We need the closing cover of a small servo, which also carries a free-turning horn. Datum: case centre, z up from the cover's outer face.

The case above starts at z 6, outline 40.06 x 19.56 mm, opening 37.66 x 17.16. The horn turns outside on an axis at x -9.5: bore 6.2, 5.5 long, hub 8.6 across. A washer 7.4 x 0.6 and a 2.3 x 8 thread-forming screw keep it on, with about 0.3 mm of end float. It may push sideways with 55 N.

Inside, a motor 16 across at x 9.5 comes down to z 3 and its tags to z 2. A soft pad, 8 x 10 mm at x -9.5, hangs to z 5 and must be pressed to hold a circuit board. Four 2 mm screws on 35.6 x 15.2 have heads 3.3 x 1.3, which must not stand out. A rubber grommet, neck 6 x 3.2, sits half in the -x wall at the seam. 50,000 a year, 0 to 60 °C.

A separate steel post would need its own seat and fastening. At 55 N a moulded one is enough: even with the load at the post's end, 55 N x 5.8 mm on 21 mm³ is about 15 MPa, low for PA6-GF30. So post and cover are one injection moulding.

The post is 6 mm across and 6 mm long. A raised pad takes 0.2 mm of that, which leaves 5.8 mm for the 5.5 mm horn and gives the 0.3 mm float. The screw's pilot runs 8.3 mm deep into a ribbed root inside the cover. Two of those ribs rise to z 5.6 and squeeze the pad by 0.6 mm.

The floor is 1.4 mm, which clears the motor tags by 0.6 mm. Screw recesses are 1.5 mm deep and open to the corners; the floor is thickened behind them, so at least 1.1 mm stays there. Chamfered lips, 0.8 mm high with 0.05 mm of play, locate the cover and leave gaps for the motor and the grommet.

The model, in CadQuery:

```python
"""Bottom cover."""

from math import radians, tan
import cadquery as cq

CASE_L, CASE_W, CASE_R = 40.5, 20, 1.5
LOW_SEAM = 6
TOP_SEAM = 27
DRAFT = 0.6
WALL, FLOOR = 1.2, 1.4
LIP_T = 0.9
LIP_PLAY = 0.05
LEAD_IN = 0.3
INSIDE_R = 0.4
TAPER = 2 * (TOP_SEAM - LOW_SEAM) * tan(radians(DRAFT))
BASE_L, BASE_W = CASE_L - TAPER, CASE_W - TAPER
SCREW_PATTERN = (35.6, 15.2, 2, 2)
SCREW_BOSS_D = 4.2
SCREW_HOLE_D = 2.2
BEVEL_W, BEVEL_H = 2, 1.4
LOW_LIP_H, SIDE_LIP_X, SIDE_LIP_L, END_LIP_L, TAB_PITCH, TAB_L = 0.8, -5.5, 17, 7, 9, 1.4
COVE_H, RECESS_BACKING = 1, 1.2
RECESS_R, RECESS_DEPTH = 2.5, 1.5
POST_D, POST_H, POST_PILOT_D = 6, 6, 1.9
THRUST_D, THRUST_H = 8.6, 0.2
POST_ROOT, POST_ROOT_D, PAD_SEAT = 3.5, 5, 5.6
RIB_T, POST_RIB_L, POST_RIB_PITCH = 1, 12, 4
OUTPUT_X = -9.5
PAD_W = 10
PAD_R = 1
NECK_W = 6
NOTCH_H = 2.8
FLANGE_R = 0.5


def above(z):
    return cq.Workplane("XY", origin=(0, 0, z))


def below(z):
    return cq.Workplane(cq.Plane(origin=(0, 0, z), xDir=(1, 0, 0), normal=(0, 0, -1)))


def room(length, width):
    """The inside of a case section, round its four screw bosses."""
    return (
        cq.Sketch()
        .rect(length, width)
        .rarray(*SCREW_PATTERN)
        .circle(SCREW_BOSS_D / 2, mode="s")
        .reset()
        .clean()
        .vertices()
        .fillet(INSIDE_R)
    )


def grommet_notch():
    """The window for the grommet's neck, half in the bottom cover and half in the middle case; closing them squeezes the neck onto the lead."""
    return (
        cq.Workplane("YZ", origin=(-BASE_L / 2 + WALL + LIP_T, 0, LOW_SEAM))
        .rect(NECK_W, NOTCH_H)
        .extrude(-2 * WALL)
        .edges("|X")
        .fillet(FLANGE_R)
    )


def outer_edges(body, length, width):
    """The outer edges of the lips that stand highest on a case section."""
    return (
        body.faces(">Z")
        .edges()
        .filter(lambda e: abs(e.Center().x) > length / 2 - 0.1 or abs(e.Center().y) > width / 2 - 0.1)
    )


height = LOW_SEAM - BEVEL_H
shrink = 2 * height * tan(radians(DRAFT))
inner_l, inner_w = BASE_L - 2 * WALL, BASE_W - 2 * WALL
lip_l, lip_w = inner_l - 2 * LIP_PLAY, inner_w - 2 * LIP_PLAY

outline = cq.Sketch().rect(BASE_L, BASE_W).vertices().fillet(CASE_R)
cover = below(LOW_SEAM).placeSketch(outline).extrude(height, taper=DRAFT)
bevel = (
    above(0)
    .rect(BASE_L - shrink - 2 * BEVEL_W, BASE_W - shrink - 2 * BEVEL_W)
    .workplane(offset=BEVEL_H)
    .rect(BASE_L - shrink, BASE_W - shrink)
    .loft()
)
cover = cover.union(bevel)

# Hollow, with the floor sloping up behind the bevel
cover = cover.cut(
    below(LOW_SEAM).placeSketch(room(inner_l, inner_w)).extrude(LOW_SEAM - FLOOR - COVE_H, taper=DRAFT)
)
cover = cover.cut(
    above(FLOOR)
    .rect(inner_l - shrink - 2 * BEVEL_H, inner_w - shrink - 2 * BEVEL_H)
    .workplane(offset=COVE_H)
    .rect(inner_l - shrink, inner_w - shrink)
    .loft()
)
backing = (
    above(FLOOR)
    .rarray(SCREW_PATTERN[0] + 1, SCREW_PATTERN[1] + 1, 2, 2)
    .rect(2 * RECESS_R + 3, 2 * RECESS_R + 3)
    .extrude(RECESS_BACKING)
    .edges("|Z")
    .fillet(RECESS_R + 1)
    .intersect(above(FLOOR).rect(inner_l + 0.4, inner_w + 0.4).extrude(RECESS_BACKING))
)
cover = cover.union(backing)

# Steps in the wall, and on them the lips that enter the middle case, clear of the motor and the grommet
step = LIP_T + WALL / 2
step_x = (inner_l - LIP_T + WALL / 4) / 2
step_y = (inner_w - LIP_T + WALL / 4) / 2
tab_y = (TAB_PITCH + TAB_L) / 2
steps = (
    above(FLOOR)
    .pushPoints([(SIDE_LIP_X, -step_y), (SIDE_LIP_X, step_y)])
    .rect(SIDE_LIP_L + LEAD_IN, step)
    .pushPoints([(step_x, 0)])
    .rect(step, END_LIP_L + LEAD_IN)
    .pushPoints([(-step_x, -tab_y), (-step_x, tab_y)])
    .rect(step, 2 * TAB_L + LEAD_IN)
    .extrude(LOW_SEAM - FLOOR, taper=DRAFT)
)
lip_x, lip_y = (lip_l - LIP_T) / 2, (lip_w - LIP_T) / 2
lips = (
    above(LOW_SEAM)
    .pushPoints([(SIDE_LIP_X, -lip_y), (SIDE_LIP_X, lip_y)])
    .rect(SIDE_LIP_L, LIP_T)
    .pushPoints([(lip_x, 0)])
    .rect(LIP_T, END_LIP_L)
    .pushPoints([(-lip_x, -TAB_PITCH / 2), (-lip_x, TAB_PITCH / 2)])
    .rect(LIP_T, TAB_L)
    .extrude(LOW_LIP_H)
)
cover = cover.union(steps).union(lips)
cover = outer_edges(cover, lip_l, lip_w).chamfer(LEAD_IN)

# Idler post on its thrust pad
cover = cover.union(below(0).center(OUTPUT_X, 0).circle(THRUST_D / 2).extrude(THRUST_H))
cover = cover.union(below(0).center(OUTPUT_X, 0).circle(POST_D / 2).extrude(POST_H))
cover = cover.faces("<Z").edges().chamfer(LEAD_IN)

# Ribbed root of the post
rib_points = [(-POST_RIB_PITCH / 2, 0), (POST_RIB_PITCH / 2, 0)]
root = above(FLOOR).center(OUTPUT_X, 0)
cover = (
    cover.union(root.circle(POST_ROOT_D / 2).extrude(POST_ROOT - FLOOR))
    .union(above(FLOOR).center(OUTPUT_X, 0).rect(POST_RIB_L, RIB_T).extrude(POST_ROOT - FLOOR))
    .union(
        above(FLOOR)
        .center(OUTPUT_X, 0)
        .pushPoints(rib_points)
        .rect(RIB_T, lip_w - LIP_T)
        .extrude(POST_ROOT - FLOOR)
    )
)

# Two ribs that press the pad, and with it the board, up against ledges in the case above
cover = cover.union(
    above(POST_ROOT)
    .center(OUTPUT_X, 0)
    .pushPoints(rib_points)
    .rect(RIB_T, PAD_W - 2 * PAD_R)
    .extrude(PAD_SEAT - POST_ROOT, taper=DRAFT)
)
cover = cover.cut(
    above(-POST_H)
    .center(OUTPUT_X, 0)
    .circle(POST_PILOT_D / 2)
    .extrude(POST_H + POST_ROOT - WALL, taper=DRAFT)
)

# Screw recesses, open to the corners
cover = cover.cut(
    above(0)
    .rarray(SCREW_PATTERN[0] + 2 * RECESS_R, SCREW_PATTERN[1] + 2 * RECESS_R, 2, 2)
    .rect(4 * RECESS_R, 4 * RECESS_R)
    .extrude(RECESS_DEPTH)
    .edges("|Z")
    .fillet(RECESS_R)
)
cover = cover.cut(above(0).rarray(*SCREW_PATTERN).circle(SCREW_HOLE_D / 2).extrude(LOW_SEAM))
cover = cover.cut(grommet_notch())

result = cover
```
